- Protects a moving cable where it enters a robot's joint through a sharp-edged hole.
- Hole: 11 mm, drilled square into a curved aluminium wall with an outer radius of 12.5 mm and an inner radius of 10.15 mm. Datum: the wall's outer crest, on the hole's axis.
- Cable: 4.7 mm over its soft sleeve. Its plugs, 9.5 × 3.8 mm, need the whole hole and go through first, so the part must go on afterwards.
- The cable swings with the joint and pulls lightly sideways.
- It has to come out again by hand for repairs.
- Dry room. Each lamp has two such holes, which makes 40 a year.

The plugs go through before the part, so it can't be a closed ring. A 4 mm slit lets it go round the cable by squeezing the soft sleeve, and also makes it a spring.

The barb is 12 mm across. To enter the 11 mm hole, the ring must close by π × 1 = 3.1 mm, which the slit allows; pinched the same way, it comes out. A 20° ramp from a 10.2 mm tip closes it as it is pushed in.

At the sides of the hole the curved wall's inner edge lies 4 mm below the crest. The barb's ledge is at 4.4 mm, so it snaps behind the wall everywhere. Outside, a 12.4 mm rim stops it. The 8.4 mm bore leaves the cable free to move, and its outer edge is bevelled by 1 mm. Nylon powder printing suits the small number and the flexing.

The part in CadQuery (millimetres):

```python
"""Nose bush. Goes round the loom after its plugs have passed the hole, and snaps in; pinched shut, it comes out again. The rim's underside is z = 0."""

import math
import cadquery as cq

PLAY = 0.3  # of the body in the hole; the barb's straight part is as long
CABLE_HOLE_D = 11
NOSE_BUSH_BORE, NOSE_BUSH_SLIT, NOSE_BUSH_GRIP, NOSE_BUSH_RIM_D, NOSE_BUSH_RIM_H = 8.4, 4, 4.4, 12.4, 1.2
NOSE_BUSH_BARB, NOSE_BUSH_TIP_D, NOSE_BUSH_RAMP = 0.5, 10.2, 20

bore, body, rim, barb, tip = NOSE_BUSH_BORE / 2, (CABLE_HOLE_D - PLAY) / 2, NOSE_BUSH_RIM_D / 2, CABLE_HOLE_D / 2 + NOSE_BUSH_BARB, NOSE_BUSH_TIP_D / 2
ledge, top = -NOSE_BUSH_GRIP, NOSE_BUSH_RIM_H
end = ledge - PLAY - (barb - tip) / math.tan(math.radians(NOSE_BUSH_RAMP))

slit = cq.Workplane("XY", origin=(-rim, 0, 0)).box(NOSE_BUSH_RIM_D, NOSE_BUSH_SLIT, -2 * end)
bush = (
    cq.Workplane("XZ")
    .polyline([(bore, end), (tip, end), (barb, ledge - PLAY), (barb, ledge), (body, ledge), (body, 0), (rim, 0), (rim, top), (bore + 1, top), (bore, top - 1)])
    .close()
    .revolve(360, (0, 0, 0), (0, 1, 0))
    .cut(slit)
)

result = bush
```
